A laser scanner stands half sunk in the deck cover of a survey boat. It is held on both sides; this is the port-side holder.

Datum: the scanner's vertical axis, at the cover's underside; x aft, y to port. The scanner's body is 105 mm long and 102 mm wide, and its top is 64 mm up. Its side has M5 threads at x = -8 and 42, 50 mm up. The scanning window starts 75 mm up and must not be shaded.

The cover is 3 mm thick, with M4 studs pointing down at x = 31 and 45, y = 68. Its opening ends at y = 57.5 and x = 55.5. The scanner goes in from below with its holders and their screws already on.

The scanner weighs 1.1 kg; allow 5 g when the boat is set down hard, half on each side. It is exposed to salt spray. Forty a year.

The studs point down and the scanner comes up from below, so the foot lies under the cover and a leg rises through the opening. That is one bend in 3 mm 5052, laser-cut and powder-coated.

The upright lies flat on the scanner's side, so its outer face is at y = 54. M5 button heads add 2.75 mm, which still passes the opening at 57.5.

The leg is 29.5 mm wide, at the aft end over the studs. Above the cover it widens into an arm 104 mm long and 38 mm high, which holds both M5 screws. The arm's top is 74 mm up, 1 mm below the scanning window.

At 5 g this side carries 27 N on the scanner's axis, ahead of both studs. The front stud therefore takes 27 x 45 / 14 = 87 N. It is 14 mm from the upright: 87 x 14 = 1,220 N mm on half the leg's width, 22 mm³, gives 55 MPa, under a third of yield.

The part in OpenSCAD (millimetres):

```openscad
// Port scanner bracket. Here the cover's underside is z = 294, and y runs to starboard, so the finished part lies at negative y.

$fn = 96;
eps = 0.01;

BRACKET_T = 3;
DECK_Z = 297;
TOP_T = 3;
SCANNER = [105, 102, 106];
SCANNER_BOLTS = [[-8, 344], [42, 344]];  // M5 in its sides
SCANNER_STUDS = [[31, 68], [45, 68]];
CLEAR_M4 = 4.5;
CLEAR_M5 = 5.5;

y = SCANNER[1] / 2;
low = DECK_Z - TOP_T - BRACKET_T;
top = 368;
aft = SCANNER[0] / 2 + 1;
leg = 24;
fore = 2 - SCANNER[0] / 2;

// The section of a bent sheet: a leg up and a foot along x, with its outer corner at the origin.
module bent(height, length, thickness, radius) {
    outer = radius + thickness;
    translate([0, outer]) square([thickness, height - outer]);
    translate([outer, 0]) square([length - outer, thickness]);
    intersection() {
        square(outer);
        translate([outer, outer]) difference() {
            circle(outer);
            circle(radius);
        }
    }
}

// The arm along the scanner's top edge, with the top of the leg.
module arm() {
    offset(r = -5) offset(delta = 5) {
        translate([fore, top - 38])
            offset(r = 6) offset(delta = -6) square([aft - fore, 38]);
        translate([leg, top - 46]) square([aft - leg, 26]);
    }
}

// A foot under the cover, a leg through it, and an arm along the scanner's top edge.
module starboard_scanner_bracket() {
    difference() {
        union() {
            translate([leg, y, low]) rotate([90, 0, 90])
                linear_extrude(aft - leg) bent(top - 44 - low, 26, BRACKET_T, BRACKET_T);
            translate([0, y + BRACKET_T, 0]) rotate([90, 0, 0])
                linear_extrude(BRACKET_T) arm();
        }
        for (p = SCANNER_BOLTS)
            translate([p[0], y - eps, p[1]]) rotate([-90, 0, 0])
                cylinder(d = CLEAR_M5, h = BRACKET_T + 2 * eps);
        for (p = SCANNER_STUDS)
            translate([p[0], p[1], low - eps])
                cylinder(d = CLEAR_M4, h = BRACKET_T + 2 * eps);
    }
}

mirror([0, 1, 0]) starboard_scanner_bracket();
```
